The oil sump of a helium compressor is a welded steel capsule, 140 mm across with a 3.5 mm wall. Gas pressure drives its oil out to a cooler, and your part is the first piece of that line.

All of it lies at one height. Taking x and y in mm from the capsule's axis:

- It starts at a 6.45 mm hole through the wall, drilled radially at 187° from x.
- It ends in a solder elbow for 6.35 mm tube. The elbow's corner is at -94.3, 44, its mouth faces -y, and a tube stops 5 mm short of the corner.
- Inside the capsule, a steel ring comes out to 61 mm from the axis.
- The cabinet's wall is at x = -146.

Capsule and elbow shake together. The oil flows at 1.06 l/min, at up to 24 bar and 110 °C. The joint at the wall must never leak. We need 400 a year.

One bent tube joins hole and elbow, with no extra joint that could leak. Soft copper refrigeration tube, 6.35 × 0.8 mm, fits both ends, bends cold and can be brazed to steel and copper alike. Its 4.75 mm bore carries the oil at about 1 m/s. At 24 bar the wall sees 2.4 × 2.375 / 0.8 = 7 MPa.

The tube passes through the capsule's wall and ends 1 mm inside it. The braze can thus use the full 3.5 mm of wall, and 4.5 mm stay free to the ring for the oil to enter.

Outside, the tube runs straight for 10 mm before it bends. This keeps the round, unbent tube in the hole, where the braze gap is only 0.05 mm a side. A single bend of 97° at 13 mm radius then turns it along the capsule. The last 36 mm are straight and slide squarely into the elbow.

The part in FreeCAD (millimetres):

```python
"""Sump stub.

The solid's origin is the centre of the tube's inner end, 65.5 mm from the capsule's axis at 187 degrees.
Its x and y point as in the brief. CAPSULE and SUMP_ELBOW_Y count from the cabinet's middle, SUMP_Z from the floor.
"""

import math

import FreeCAD as App
import Part
from FreeCAD import Vector

Y = Vector(0, 1, 0)


def polar(r, angle, z=0):
    return Vector(r * math.cos(math.radians(angle)), r * math.sin(math.radians(angle)), z)


COPPER_14 = (6.35, 0.8, 13)
ELBOW_14 = (6.4, 5, 11)
CAPSULE = Vector(-89, 31, 0)
SHELL_D = 140
SHELL_T = 3.5
SHELL_BORE = SHELL_D - 2 * SHELL_T
SUMP_ANGLE = 187
SUMP_Z = 132.5
SUMP_R = 95
SUMP_ELBOW_Y = 75


def rounded_path(corners, radius):
    """Straights and bends of one radius through corner points."""
    edges, last = [], corners[0]
    for before, corner, after in zip(corners, corners[1:], corners[2:]):
        come, go = (corner - before).normalize(), (after - corner).normalize()
        half = come.getAngle(go) / 2
        setback = radius * math.tan(half)
        start, end = corner - come * setback, corner + go * setback
        middle = corner + (go - come).normalize() * (radius / math.cos(half) - radius)
        if (start - last).Length > 1e-4:
            edges.append(Part.makeLine(last, start))
        edges.append(Part.Arc(start, middle, end).toShape())
        last = end
    return [*edges, Part.makeLine(last, corners[-1])]


def tube_along(edges, d, wall):
    path = Part.Wire(edges)
    start = edges[0].valueAt(edges[0].FirstParameter)
    direction = edges[0].tangentAt(edges[0].FirstParameter)

    def rod(r):
        profile = Part.Wire([Part.makeCircle(r, start, direction)])
        return path.makePipeShell([profile], True, False)

    return rod(d / 2).cut(rod(d / 2 - wall))


SUMP_KNEE = CAPSULE + polar(SUMP_R, SUMP_ANGLE, SUMP_Z)
SUMP_ELBOW = Vector(SUMP_KNEE.x, SUMP_ELBOW_Y, SUMP_Z)
SUMP_STUB_RUN = [CAPSULE + polar(SHELL_BORE / 2 - 1, SUMP_ANGLE, SUMP_Z), SUMP_KNEE, SUMP_ELBOW - Y * ELBOW_14[1]]
corners = SUMP_STUB_RUN
size = COPPER_14

result = tube_along(rounded_path([c - corners[0] for c in corners], size[2]), *size[:2])
Part.show(result)
```
